To reach the wiring of a rotary table's motor, a fitter opens a small hatch in the roof of its sheet-steel cover. This part is the lid.

- The roof is flat here, with an opening of 84 x 68 mm.
- A soft gasket, 107 x 91 mm outside, lies round the opening and must be covered.
- Four threaded M3 posts on a 96 x 80 mm rectangle stop the lid 2 mm above the roof. Their threads are 4 mm long. The button-head screws are 5.7 mm across the head.
- The screws are 6 mm long.
- Flood coolant and chips fall on it; it should match the painted cover.
- 300 a year.

A flat lid is enough, because the posts take the pull of the screws and set the squeeze on the gasket. The lid only has to stay flat between them.

At 2 mm thick, the sheet lets the 6 mm screws use all 4 mm of thread in the posts. I take DC01, cut flat, with no folds to trap coolant, and painted like the cover.

It measures 108 x 92 mm, half a millimetre beyond the gasket on every side, so chips and coolant do not catch the soft edge. The corners have a 2 mm radius, for the hands and the paint.

The four holes are 3.4 mm, 6 mm in from the edges. Their clearance on M3 takes up small errors in the posts' positions, and the 5.7 mm heads still cover them.

The model, in OpenSCAD:

```openscad
// Top plate.

$fn = 96;

clear_3 = 3.4;  // clearance hole for M3
sheet = 2;
top_lid = [108, 92];
lid_edge = 6;
corner_r = 2;
eps = 0.01;

function corners(w, h) =
    [for (c = [[1, 1], [-1, 1], [-1, -1], [1, -1]]) [c[0] * w / 2, c[1] * h / 2]];

function lid_screws(size) = corners(size[0] - 2 * lid_edge, size[1] - 2 * lid_edge);

module top_plate(size) {
    difference() {
        linear_extrude(sheet)
            offset(r = corner_r)
                offset(delta = -corner_r)
                    square(size, center = true);

        for (p = lid_screws(size))
            translate([p[0], p[1], -eps])
                cylinder(d = clear_3, h = sheet + 2 * eps);
    }
}

top_plate(top_lid);
```
